In each pole of a 600 V, 1600 A breaker, one conductor leads from the moving contact's hinge, 130 in front of a steel panel's front face, to a plug-in cluster 240 behind that face; we need 1,200 a year. The cluster grips a bar 25.4 thick and 50.8 high and is held by two M6 screws, 12 above and below the axis; between them the conductor passes a moulded opening of 25.7 × 51.1. At the hinge two blades, with faces 25 apart, swing 17° round a 13.9 sleeve under 1,110 N, and two cleats, 7.94 thick, with inner edges 19.4 apart and rear faces 14 in front of the panel, hold it against fault forces of 12 kN per metre.

The cluster already asks for a bar of 25.4 × 50.8, which is a stock busbar size. In ETP copper it gives 1,290 mm² and 1.24 A/mm², so I keep the full section and saw it to length.

The blades must touch where the springs press, and nowhere else. Each side gets a round land, 30 in diameter, milled to 25 across. Around it a relief 82 in diameter goes down to 24, so the swinging blades clear the bar by 0.5. Less the 14 bore, a land has 553 mm², which makes 2 MPa under 1,110 N. The nose is a half round of 25.4 radius about the hinge.

For the cleats I mill a groove 3 deep in each side, 0.1 wider than the cleat to leave room for braze. The cleat then bears on the groove's wall, and the braze is not alone in holding it. Two M6 threads, 18 deep, take the cluster. The whole stud is silvered, for the sake of its sliding faces.

The model, in CadQuery:

```python
"""Lower stud."""

import cadquery as cq

PLATE_5 = 7.94
BRAZE_GAP = 0.05
SIDES = (-1, 1)
STUD_T = 25.4
STUD_H = 50.8
STUD_END = 240
LOWER_Z = 338
BASE_T = 14
CLEAT_T = PLATE_5
CLEAT_LET_IN = 3
CLEAT_FACE = -BASE_T - CLEAT_T
HINGE = (-130, LOWER_Z)
HINGE_LAND, HINGE_RELIEF = (30, 25), (82, 24)  # a land is milled on each side of the lower stud: diameter, thickness of the stud there
HINGE_BORE = 14
CLUSTER_SCREW_Z = 12


def yz(x):
    return cq.Workplane("YZ", origin=(x, 0, 0))


def xz(y):
    """Seen from the front; it extrudes toward the front."""
    return cq.Workplane("XZ", origin=(0, y, 0))


def cluster_holes():
    return xz(STUD_END).pushPoints([(0, s * CLUSTER_SCREW_Z) for s in SIDES]).circle(6 / 2).extrude(18)


r = STUD_H / 2
stud = (
    yz(-STUD_T / 2)
    .moveTo(STUD_END, -r)
    .lineTo(STUD_END, r)
    .lineTo(HINGE[0], r)
    .threePointArc((HINGE[0] - r, 0), (HINGE[0], -r))
    .close()
    .extrude(STUD_T)
)
stud = stud.cut(yz(-STUD_T / 2).center(HINGE[0], 0).circle(HINGE_BORE / 2).extrude(STUD_T))
for s in SIDES:
    face = yz(s * STUD_T / 2)
    cleat = (
        face.center((CLEAT_FACE - BASE_T) / 2, 0)
        .rect(CLEAT_T + 2 * BRAZE_GAP, STUD_H)
        .extrude(-s * CLEAT_LET_IN)
    )
    hinge = yz(s * STUD_T / 2).center(HINGE[0], 0)
    land = hinge.circle(HINGE_RELIEF[0] / 2).extrude(s * (HINGE_LAND[1] - STUD_T) / 2)
    hinge = yz(s * STUD_T / 2).center(HINGE[0], 0)
    relief = (
        hinge.circle(HINGE_RELIEF[0] / 2)
        .circle(HINGE_LAND[0] / 2)
        .extrude(s * (HINGE_RELIEF[1] - STUD_T) / 2)
    )
    stud = stud.cut(cleat).cut(land).cut(relief)
stud = stud.cut(cluster_holes())

result = stud
```
